Behind a quadcopter's body hangs a small plate for the user's companion computer, up to 0.3 kg, which is 15 N in a 5 g landing. Please design the plate.

Datum: its centre, x to the side, y fore and aft, in mm. Four plastic hangers stand on its upper face at (±30, ±18). Each takes two M2.5 countersunk steel screws, 14 apart in x, from below; the heads are 5.6 across. The underside must stay flat, as a computer may lie close against it with bare solder joints.

Computers come with M2.5 holes at 86 x 58 or 49 x 58, x first. Some users have boards at 36 x 50, or small square ones with M3 holes at various pitches up to 28. Dry outdoor use, 4,000 a year.

Bare solder joints close to the plate call for an insulator, and 15 N asks little strength. Phenolic laminate gives both at low mass, and it is routed from sheet with all its holes.

The plate alone does not insulate everywhere: the eight steel screw heads lie bare in its underside, and each is wide enough to short two joints 2.54 mm apart. So a 10 mm disc of self-adhesive polyester film, 0.25 mm thick, is stuck over each head at assembly, once its screw is tight. It reaches 2.2 mm past the head all round, and has to be peeled off to reach the screw again. The underside stays flat to within the film's 0.25 mm. The nearest computer hole is 8.6 mm from a screw, centre to centre, so a spacer up to 7 mm across still sits on the laminate.

The countersinks set the thickness. A 5.6 mm head over a 2.7 mm hole goes 1.45 mm deep, so a 2 mm sheet keeps 0.55 mm under it; 1.5 mm sheet would keep almost nothing.

The plate is 93 x 65 mm, which leaves about 2 mm outside the holes of the widest computer. The three fixed patterns have 2.7 mm holes. For small square boards there is a star of eight slots, 3.2 mm wide. They take M3 screws from 8.6 to 20.4 mm off the centre, which covers squares from about 12.5 to 28.5 mm.

Each side has a notch 17.5 mm deep and 19 mm wide between the hangers. There is also a 3.2 mm hole at the middle of each hanger.

The model, in CadQuery:

```python
"""Platform."""

import cadquery as cq

M25_CLEAR, M3_CLEAR = 2.7, 3.2
SHEET = 2
RAIL_PITCH = 60
HANGER_SCREWS = 14
PLATFORM, PLATFORM_NOTCH, PLATFORM_HANGERS = (93, 65), (17.5, 19), 36
COMPUTER_GRIDS = ((86, 58), (49, 58))  # standard companion computer patterns
STAR_R, STAR_SLOTS, PLATFORM_GRID = (7, 22), 8, (36, 50)
SUNK_HEAD_D = 5.6  # ISO 10642 M2.5
SIDES = (1, -1)


def grid(x, y, at=(0, 0)):
    """The four corners of a pattern x by y."""
    return [(at[0] + i * x / 2, at[1] + j * y / 2) for i in SIDES for j in SIDES]


PLATFORM_SCREWS = [(x + side * HANGER_SCREWS / 2, y) for x, y in grid(RAIL_PITCH, PLATFORM_HANGERS) for side in SIDES]

notches = (
    cq.Workplane("XY")
    .rarray(PLATFORM[0], 1, 2, 1)
    .rect(2 * PLATFORM_NOTCH[0], PLATFORM_NOTCH[1])
    .extrude(SHEET)
)

platform = (
    cq.Workplane("XY")
    .rect(*PLATFORM)
    .extrude(SHEET)
    .cut(notches)
    .edges("|Z")
    .fillet(4)
    .faces(">Z")
    .workplane(origin=(0, 0, 0))
    .polarArray(sum(STAR_R) / 2, 0, 360, STAR_SLOTS)
    .slot2D(STAR_R[1] - STAR_R[0], M3_CLEAR)
    .cutThruAll()
    .faces(">Z")
    .workplane(origin=(0, 0, 0))
    .pushPoints([(0, 0), *grid(RAIL_PITCH, PLATFORM_HANGERS)])
    .hole(M3_CLEAR)
    .faces(">Z")
    .workplane(origin=(0, 0, 0))
    .pushPoints([place for pattern in (*COMPUTER_GRIDS, PLATFORM_GRID) for place in grid(*pattern)])
    .hole(M25_CLEAR)
    # Seats for ISO 10642 M2.5 heads, in the face z = 0.
    # At assembly a 10 mm disc of polyester film covers each screw head
    .faces("<Z")
    .workplane(origin=(0, 0, 0))
    .pushPoints(PLATFORM_SCREWS)
    .cskHole(M25_CLEAR, SUNK_HEAD_D, 90)
)

result = platform
```
